Between an engine stand's spindle and the four adjustable arms that grip the engine there is one part, and this is it. With the spindle's axis as datum, the engine's bolt holes lie 105 mm to each side and 88 mm up, and 198 mm to each side and 90 mm down on a reference V8; other engines differ by some centimetres. Each arm is a 35 mm wide bar, clamped flat by an M14 bolt with 28 mm washers. The bolt can sit 62 to 108 mm from the engine's hole on the upper arms and 85 to 160 mm on the lower ones. The spindle is a 60.3 mm steel tube, unturned, to be welded in. An 8,900 N engine hangs 320 mm ahead of this part, in any rotation. Yearly need: 10,000.

The arms swing and slide on their bolts, and the plate widens their reach with four slots, 15 mm wide and 48 mm between end centres. The upper two start 55 mm out and 10 mm up and rise outward at 28 degrees. The lower two start 46 mm out and 56 mm down and run level. From these inner ends the V8's holes are 93 and 156 mm away, within the arms' reach.

The outline is 250 x 160 mm, centred 15 mm below the axis because the lower slots lie further from it. The bore is 61.5 mm. A close bore of 60.6 mm would locate the spindle for welding, but unturned tube may measure 1% over, 60.9 mm, and then wouldn't enter. The wider bore leaves a 60.3 mm spindle 0.6 mm of room all round, so the welding jig centres it.

The weakest section runs upright through the bore, where 98.5 mm of height is left. With the engine on its side, at most half its moment, 1.42 kN m, crosses there. At 20 mm thick that gives about 217 MPa in S355. Slots narrower than the thickness would be hard on a punch, so the plate is laser cut. Corners are rounded to 3 mm.

CAD program (CadQuery, mm):

```python
"""Mounting plate."""

import cadquery as cq

CORNER_R = 3
SPINDLE_HOLE = 61.5  # takes unturned tube up to 60.9; the spindle is centred by the jig and welded in here
PLATE_W, PLATE_H, PLATE_T, PLATE_DROP = 250, 160, 20, 15
SLOT_W, SLOT_L = 15, 48
UPPER_SLOT, LOWER_SLOT = (55, 10, 28), (46, -56, 0)  # inner end, and slope

plate = (
    cq.Workplane("XY")
    .center(0, -PLATE_DROP)
    .rect(PLATE_W, PLATE_H)
    .extrude(PLATE_T)
    .edges("|Z")
    .fillet(CORNER_R)
    .faces(">Z")
    .workplane(origin=(0, 0, 0))
    .hole(SPINDLE_HOLE)
)

for x, y, slope in (UPPER_SLOT, LOWER_SLOT):
    slot = (
        cq.Workplane("XY", origin=(x, y, 0))
        .transformed(rotate=(0, 0, slope))
        .center(SLOT_L / 2, 0)
        .slot2D(SLOT_L + SLOT_W, SLOT_W)
        .extrude(PLATE_T)
    )
    plate = plate.cut(slot).cut(slot.mirror("YZ"))

result = plate
```
